- Carries the suction and return tubes into an 8 L paint jug, and must stay still while the screw ring over it is turned.
- Datum: the face on which the ring bears (z = 0), and the neck's axis.
- Ring: bears outside a radius of 26 mm; its thread leaves 71 mm of free diameter.
- Jug neck: its end face lies at z = −3.5, with a bore of 64 mm and an outside of 70 mm.
- A soft O-ring, 64 x 2.5 mm, seals on that face and should stay on this part when it is lifted off.
- Two tubes of 10 mm outside diameter, 30 mm apart, held by hand force.
- The pump draws up to 2 L/min, and the jug must not collapse.
- Water-based paint, daily rinsing; 2,000 a year.

Because it mustn't turn with the ring, the plate is a loose disc clamped between ring and neck. PP resists paint and rinses clean.

The flange is 70.5 mm across, inside the ring's thread, and 1.5 mm thick. That leaves 2 mm for the O-ring, a squeeze of 20 %. A collar under the flange stretches the O-ring by 2 % and so keeps it. The collar ends 0.1 mm short of the neck.

The middle is sunk and has two sockets 8 mm long. Their bores start with a 9.6 mm lip and go on at 9.8 mm, so they grip the soft 10 mm tubes.

A 1.5 mm pinhole lets in air. At 2 L/min it flows at 19 m/s and costs about 6 mbar, too little to pull in the jug.

The gate sits on a flat at the flange's edge, so its stub can't catch the thread.

The model, in build123d:

```python
"""Port plate. Lies on the spout's O-ring, and stands still while the cap turns. Two ports take the tubes; a pinhole lets air in."""

import math
from build123d import *

THIN = 2.5  # small mouldings
GATE_SINK = 0.5  # sinks the gate's mark where a round edge lies close in a bore
HOSE_D = 10
RIDGE_H = 1.9
RIDGE_PLAY = 0.4  # on the radius
SEAL_STRETCH = 1.02
SPOUT_THREAD = 74
PORT_FLANGE = 1.5
SPOUT_SEAL_D = 64
JUG_CAP_WELL_D = 52
JUG_CAP_WELL_H = 6
PORT_PITCH = 30
TUBE_SEAT, TUBE_LIP = HOSE_D - 0.2, HOSE_D - 0.4  # the soft tubes are pushed in past a lip
DOWN = (Align.CENTER, Align.CENTER, Align.MAX)
SIDES = (-1, 1)


def tan(degrees):
    return math.tan(math.radians(degrees))


def figure(points, inset=0, radius=0):
    """A closed outline, drawn in by inset and rounded at its corners."""
    turning = sum(a[0] * b[1] - a[1] * b[0] for a, b in zip(points, [*points[1:], points[0]]))
    with BuildSketch() as sketch:
        Polygon(*(points if turning > 0 else points[::-1]), align=None)
        if inset:
            offset(amount=-inset, kind=Kind.INTERSECTION)
        if radius:
            fillet(sketch.vertices(), radius)
    return sketch.sketch


def peg(d, h, angle=0.5):
    """A drafted boss or core pin along z: d across at z = 0, narrowing toward z = h (widening, if angle is negative)."""
    return Solid.make_cone(d / 2, d / 2 - abs(h) * tan(angle), abs(h), Plane(origin=(0, 0, 0), z_dir=(0, 0, h)))


def cap_radii(major):
    """Of a cap's thread: its crest and its root."""
    return major / 2 + RIDGE_PLAY - RIDGE_H, major / 2 + RIDGE_PLAY


def keeper(ring_d, z):
    """The collar that hangs from the flange's underside at z; the O-ring is stretched over it, and so stays on."""
    r = ring_d * SEAL_STRETCH / 2
    return turned([(r - 1.5, z), (r - 1.4, z - 1.9), (r, z - 1.9), (r, z)])


def turned(profile):
    """The solid that the profile (radius, z) sweeps about the z axis. A third number rounds that corner."""
    with BuildPart() as body:
        with BuildSketch(Plane.XZ) as section:
            add(figure([point[:2] for point in profile]))
            for r, z, radius in [point for point in profile if len(point) > 2]:
                fillet(section.vertices().sort_by_distance((r, z, 0))[0], radius)
        revolve(axis=Axis.Z)
    return body.part


def gate_flat(r, z):
    """What the flat for a gate takes off a round edge of the radius r, at the height z."""
    with BuildPart() as flat:
        with Locations((0, r, z)):
            Box(r, 2 * GATE_SINK, 10)
    return flat.part


edge, well, floor = cap_radii(SPOUT_THREAD)[0] - 0.25, JUG_CAP_WELL_D / 2, THIN - JUG_CAP_WELL_H
with BuildPart() as plate:
    add(turned([(edge, -PORT_FLANGE), (edge, 0), (well, 0), (well - 0.3, floor), (0, floor), (0, floor - THIN), (well + 1.7, floor - THIN), (well + 2, -PORT_FLANGE)]))
    add(keeper(SPOUT_SEAL_D, -PORT_FLANGE))
    with Locations(*[(side * PORT_PITCH / 2, 0, floor) for side in SIDES]):
        add(peg(HOSE_D + 4.4, -8))
        add(turned([(0, 0), (TUBE_LIP / 2, 0), (TUBE_LIP / 2, -1), (TUBE_SEAT / 2, -1.5), (TUBE_SEAT / 2 + 0.07, -8), (0, -8)]), mode=Mode.SUBTRACT)
    with Locations((0, 18, floor)):
        Cylinder(0.75, THIN, align=DOWN, mode=Mode.SUBTRACT)
    add(gate_flat(edge, 0), mode=Mode.SUBTRACT)

result = plate.part
```
